The back panel of an outdoor delivery cart is 3 mm ASA sheet, and the frame behind it is aluminium. This part holds the one to the other and keeps water out of the cargo room.

Widths are from the centre line, heights from the frame's lower edge.
- Frame: a flat rectangle of 20 mm wide bars. Uprights run from 222 to 242 mm out, crossbars from 0 to 20 and from 284 to 304 mm up. The bars are square tubes with edges rounded to 3 mm, and the crossbars are welded between the uprights.
- Holes in the frame's rear face: in each upright, 232 mm out, one of 12 mm at 67 mm up and two of 3.4 mm at 35 and 109 mm up; in the lower crossbar, 3.4 mm at 170 mm out on either side, 10 mm up.
- Panel: reaches 238.5 mm out, and from 1 mm up to above the upper crossbar. Its inner face stands 3 mm behind the frame.
- Between cold and sun the plastic moves up to 0.7 mm against the metal at its ends.
- Allow a 100 N pull on the lamp housing that the panel carries.
- No fixing may show outside.
- 100 a year.

Screws would show, and a stiff glue would have to fight the plastic's movement. I use double-sided acrylic foam, die-cut as one closed frame, so the tape itself has no joint for water to find.

It fills the 3 mm gap. A movement of 0.7 mm then shears the foam by about 23%, and it bears 300%. Thin tape would be strained far more.

The frame measures 476 × 298 mm outside, with bands 13 mm wide on the uprights and 14 mm on the crossbars. All of it lies within the width of the bars and ends just inside the panel's edge, so none shows. Its area is about 20,000 mm². A 100 N pull spread over that is only 0.005 MPa, though peeling from a corner is worse and has to be tested.

As the frame is drawn, the tape does not keep the water out. It can do so only if the frame behind it is closed, so I ask the frame's designer for two changes before the frame is made. The 12 mm hole in each upright runs from 226 to 238 mm out, and the tape ends at 238 too: with a hole in the rear face nothing is left to seal outside it, and water can run into the tube and on into the cargo room. This hole is therefore to pass through the upright's front wall only, which makes a left and a right upright. The 3.4 mm holes can stay, as the tape reaches at least 4 mm beyond them. At the four corners the weld is to fill the 3 mm groove beside the upright's rounded edge, and be ground flush, or water runs through the groove under the tape. The tape itself stays the same for both.

The drawback is repair: the panel has to be cut free and the tape replaced.

CAD program (build123d, mm):

```python
"""Panel tape. x = 0 is the centre line and z = 352 the frame's lower edge; y = 0 lies on the panel, y = -3 on the frame."""

import math
from functools import cache
from build123d import *

CUT = Mode.SUBTRACT
BACK_Y = 326
SKIN = 3
BAR = 20
HOOP_X = 232
HOOP_Y = (-184, 310)
HOOP_Z = (362, 664)
REAR_BAR_Z = 646
POST_FRONT = HOOP_Y[1] - BAR / 2


def outline(corners, inset=0):
    """A closed wire through corners (u, v) or (u, v, radius). Inset moves a convex outline inward."""
    points, ends, edges = [Vector(c[0], c[1]) for c in corners], [], []
    for k, corner in enumerate(corners):
        a, b = (points[k - 1] - points[k]).normalized(), (points[(k + 1) % len(points)] - points[k]).normalized()
        half, middle = math.radians(a.get_angle(b)) / 2, (a + b).normalized()
        p, r = points[k] + middle * (inset / math.sin(half)), corner[2] - inset if corner[2:] and corner[2] else 0
        ends.append((p + a * (r / math.tan(half)), p + middle * (r / math.sin(half) - r), p + b * (r / math.tan(half)), r))
    for (start, middle, end, r), following in zip(ends, ends[1:] + ends[:1]):
        if r:
            edges.append(Edge.make_three_point_arc(start, middle, end))
        if (following[0] - end).length > 1e-6:
            edges.append(Edge.make_line(end, following[0]))
    return Wire(edges)


def box(u0, u1, v0, v1, r=0):
    return [(u0, v0, r), (u1, v0, r), (u1, v1, r), (u0, v1, r)]


def prism(corners, start, end, plane=Plane.XY, mode=Mode.ADD, inset=0):
    """Extrudes an outline on a plane between two heights above it."""
    extrude(plane.offset(start) * Face(outline(corners, inset)), end - start, dir=plane.z_dir, mode=mode)


FRONT = Plane.XZ  # (x, z), heights are -y


def tape_frame(outside, inside, t, plane):
    """Acrylic foam tape between plastic and aluminium. Over 40 K the plastic moves 0.7 at each end: 23% of shear in a tape 3 thick, which bears 300."""
    with BuildPart() as tape:
        prism(outside, 0, t, plane)
        prism(inside, 0, t, plane, CUT)
    return tape.part


@cache
def make_panel_tape():
    opening = box(-HOOP_X + 7, HOOP_X - 7, HOOP_Z[0] + 7, REAR_BAR_Z - 7, 2)
    return tape_frame(box(-HOOP_X - 6, HOOP_X + 6, HOOP_Z[0] - 7, REAR_BAR_Z + 7, 2), opening, BACK_Y - SKIN - POST_FRONT - BAR, FRONT)


result = make_panel_tape()
```
